- Carries a pump's driver board above its motor, and ties the motor mount to the case's rear panel.
- Datum: the mount's top face, the rear panel's inner face and the centre line, mm.
- Mount: M3 threads at x ±14, 69.5 forward.
- Rear panel: M3 screws from outside at x ±22, 7.5 below the mount's top.
- Board: 64 × 70, underside 8 above the mount's top, M3 fixings at x ±27.5, 9.5 and 65.5 forward.
- Motor: its top is 1.8 below the mount's top, from 7.5 to 63.5 forward.
- The case is 82 wide inside.
- The motor's leads pass up the left side and need tying 40.5 forward.
- Load: the board and the push of plugs at the rear.
- Dry, warm. 300 a year.

One bend does both jobs: a flat shelf over the motor and a flange down the rear panel. It is 1.5 mm 5052, laser-cut and folded. Lying on the mount, the shelf passes 1.8 mm over the motor.

The shelf is 68 mm wide, 2 mm more than the board on each side. Two 3.4 mm holes take the mount's screws. Four 4.2 mm holes take clinched standoffs 8 mm long, flush below, which set the board's height and need no loose nuts over the motor. The nearest of these holes ends 4.4 mm from the bend, so folding does not distort it.

The flange is 15 mm high and as wide as the shelf. Its two 4.2 mm holes hold clinch nuts, because nobody can reach behind it once the case is closed. The push of plugs runs forward along the shelf into the mount's screws; the flange ties the shelf's rear end to the panel, which keeps it from dipping or swaying.

A 6 × 2.4 mm slot near the left edge takes the tie for the motor's leads.

The part in OpenSCAD (millimetres):

```openscad
// Board tray.

$fn = 96;

LENGTH = 174;
SHEET = 1.5;
BEND_R = 1.5;
FOLD = SHEET + BEND_R;
CASE_BACK = LENGTH - SHEET;
TAB_XS = [-22, 22];
FLANGE_H = 15;
FLANGE_HOLE_H = 9;
CLINCH_D = 4.2;
TRAY_W = 68;
TRAY_Y = 97.5;
TRAY_SCREWS = [[-14, 103], [14, 103]];
TIE_Y = 132;
BOARD_Y = 137;
BOARD_HOLES = [for (x = [-27.5, 27.5], y = [-30, 26]) [x, y]];
eps = 0.01;

// Points of a bend about the fold's centre, between two angles.
function bend(r, from, to, steps = 24) =
    [for (i = [0 : steps])
        let (a = from + (to - from) * i / steps)
        [CASE_BACK - FOLD + r * cos(a), FOLD + r * sin(a)]];

// A hole through the sheet, up from z = 0.
module drill(d) {
    translate([0, 0, -eps])
        cylinder(d = d, h = SHEET + 2 * eps);
}

// The sheet with its flange folded up at the back.
module folded() {
    rotate([90, 0, 90])
        linear_extrude(height = TRAY_W, center = true)
            polygon(concat(
                [[TRAY_Y, 0]],
                bend(FOLD, -90, 0),
                [[CASE_BACK, FLANGE_H], [CASE_BACK - SHEET, FLANGE_H]],
                bend(BEND_R, 0, -90),
                [[TRAY_Y, SHEET]]
            ));
}

// Upside down, as it is folded: z = 0 is the shelf's upper face, and the left side is at +x.
// y counts from the pump's front; the rear panel's inner face is at CASE_BACK.
module board_tray() {
    difference() {
        folded();

        for (p = TRAY_SCREWS)
            translate(p) drill(3.4);

        for (p = BOARD_HOLES)
            translate([p[0], BOARD_Y + p[1]]) drill(CLINCH_D);

        // for the tie of the motor's leads
        translate([TRAY_W / 2 - 4, TIE_Y])
            hull()
                for (y = [-1.8, 1.8])
                    translate([0, y]) drill(2.4);

        for (x = TAB_XS)
            translate([x, CASE_BACK - SHEET, FLANGE_HOLE_H])
                rotate([-90, 0, 0]) drill(CLINCH_D);
    }
}

board_tray();
```
